A lidar looks out through the front corner of a robot's head, and the hole in the skin needs a clean frame that also holds the pane. 60 a year.

The skin is flat here and 3 mm thick. Its opening is routed to 136 × 90 mm with 20 mm corners, and its size and place vary by a few tenths. The pane is 2 mm thick, has the same outline as the opening, and closes the frame from inside. The lidar stands close behind: the pane's inner face may lie 13.5 mm behind the skin's outer face at most.

Leave as much of the opening clear as you can, because the lidar sees far to both sides. The frame carries nothing but the pane. Rain must not get past it.

Sixty small frames with a tapered inside and a flange are quickest to sinter from nylon powder, in black PA12 that needs no paint.

The frame goes in from inside. Its nose is 0.5 mm smaller than the opening all round, which takes up the scatter of the routed edge, and stands 0.5 mm proud. Behind the skin a flange laps 3 mm past the opening; the glue there holds the frame and keeps the rain out.

The back lies 11 mm behind the skin's face. With glue and a 2 mm pane that comes to 13.15 mm, inside the limit. The clear hole is 122 × 70 mm at the back, which leaves the pane a glue land of 7 mm at the ends and 10 mm above and below. From there the inside widens to 131 × 85 mm at the front, so that the frame cuts off less of the slanting view. From outside a 2 mm rim shows, and within it the slope, 4.5 mm wide at the ends and 7.5 mm above and below.

The model, in CadQuery:

```python
"""Window bezel."""

import cadquery as cq

WALL = 3
BOND = 0.15
WINDOW_W = 136
WINDOW_H = 90


def rounded(width, height, radius):
    return cq.Sketch().rect(width, height).vertices().fillet(radius)


def window_opening(by=0):
    """The outline of the window opening, further out by so much."""
    return rounded(WINDOW_W + 2 * by, WINDOW_H + 2 * by, 20 + by)


BEZEL_DEPTH = 11
BEZEL_PLAY, BEZEL_LAP = 0.5, 3  # all round a sintered bezel in its opening; the flange by which it is bonded behind the shell

back = cq.Workplane("XY", origin=(0, 0, -BEZEL_DEPTH))

flange = back.placeSketch(window_opening(BEZEL_LAP)).extrude(BEZEL_DEPTH - WALL - BOND)
bezel = back.placeSketch(window_opening(-BEZEL_PLAY)).extrude(BEZEL_DEPTH + 0.5)
light = back.placeSketch(
    rounded(WINDOW_W - 14, WINDOW_H - 20, 13),
    window_opening(-2.5).moved(cq.Location(cq.Vector(0, 0, BEZEL_DEPTH + 0.5))),
).loft(ruled=True)

result = flange.union(bezel).cut(light)
```
